- Holds two battery packs in a flying sprayer. They are swapped many times a day, by gloved hands and without tools.
- Packs: each 184 x 71 x 61 mm and 1.53 kg, lying side by side, 142 mm together in y.
- Two straps, 20 mm wide and 1.2 mm thick, loop round both packs at x ±45.
- Datum: the deck's top face, at the aircraft's centre.
- The deck has M3 nuts at x ±84, y ±78. Its middle is open: a circle of 112 mm joined with a slot 64 mm in x and 144 mm in y. Eight M3 button heads stand 1.65 mm high on it, at x ±50.4, y ±53.6 and at x ±67.6, y ±29.
- Room: x ±96; y ±75 from 10 mm above the deck upward.
- Beside the packs stand the flight boards' covers: from y ±78.5 outward, at x ±56, and up to 25 mm above the deck. Higher up, the packs' long sides are open once the canopy is off.
- Load: 60 N down in a hard landing at 2 g.
- 15 a year.

The straps have to pass under the packs, so the floor is raised. It is 3 mm thick and lies 4.5 mm above the deck, which lets a 1.2 mm strap be threaded through easily.

The deck is open in the middle, so the floor has to span it. A rib 12 mm wide runs along y under the centre, and a crosswise rib lies at each end. Outside the opening, pads and corner ledges rest on the deck. Four windows of 56 x 46 mm take weight out of the floor.

A fence at each corner, 14 mm above the floor and 2 mm thick, stops the packs from sliding, with 1.5 mm of play all round. Between the fences the packs' long sides have only 7.5 mm to the flight boards' covers, too little for a gloved finger. The packs are gripped above fences and covers, where some 43 mm of their height is free. Four lugs, 3 mm thick, take the deck's screws.

At 15 a year this mix of ribs, fences and lugs is best sintered in one piece from PA12.

CAD program (build123d, mm):

```python
"""Battery tray. A raised floor that the straps pass under, with a fence at each corner."""

from build123d import *

SIDES = (1, -1)
CUT = Mode.SUBTRACT
BASED = (Align.CENTER, Align.CENTER, Align.MIN)
CLEAR = {3: 3.4, 4: 4.5, 6: 6.6}
PACK = (184, 71, 61)
PACK_PLAY = 1.5
PACK_FLOOR = 3
PACK_RISE = 4.5
PACK_LUG = (84, 78)


def corners(x, y):
    return [(sx * x, sy * y) for sy in SIDES for sx in SIDES]


def block(x, y, z, mode=Mode.ADD, at=Location()):
    with Locations(at * Pos(sum(x) / 2, sum(y) / 2, sum(z) / 2)):
        Box(abs(x[1] - x[0]), abs(y[1] - y[0]), abs(z[1] - z[0]), mode=mode)


def holes(d, spots, z0, z1):
    with Locations(*[(x, y, min(z0, z1)) for x, y in spots]):
        Cylinder(d / 2, abs(z1 - z0), align=BASED, mode=CUT)


def slab(length, width, radius, z0, z1, at=(0, 0), mode=Mode.ADD):
    with BuildSketch(Plane.XY.offset(z0)) as plan:
        with Locations(at):
            RectangleRounded(length, width, radius)
    extrude(plan.sketch, z1 - z0, mode=mode)


x, y, floor = PACK[0] / 2 + PACK_PLAY, PACK[1] + PACK_PLAY, PACK_RISE + PACK_FLOOR
with BuildPart() as tray:
    block((-x, x), (-PACK[1], PACK[1]), (PACK_RISE, floor))
    for sx, sy in corners(1, 1):
        slab(56, 46, 6, PACK_RISE, floor, (sx * 43, sy * 36), CUT)
        block((sx * x, sx * (x + 2)), (sy * 30, sy * (y + 2)), (0, floor + 14))
        block((sx * 60, sx * x), (sy * y, sy * (y + 2)), (0, floor + 14))
        block((sx * 60, sx * x), (sy * (y - 4), sy * y), (0, floor))
        block((sx * (PACK_LUG[0] - 6), sx * (PACK_LUG[0] + 6)), (sy * y, sy * (PACK_LUG[1] + 5)), (0, 3))
    block((-6, 6), (-PACK[1], PACK[1]), (0, PACK_RISE))
    for s in SIDES:
        block((-34, 34), (s * (PACK[1] - 5), s * PACK[1]), (0, PACK_RISE))
        block((s * 72, s * 88), (-8, 8), (0, PACK_RISE))
    holes(CLEAR[3], corners(*PACK_LUG), 0, 3)

result = tray.part
```
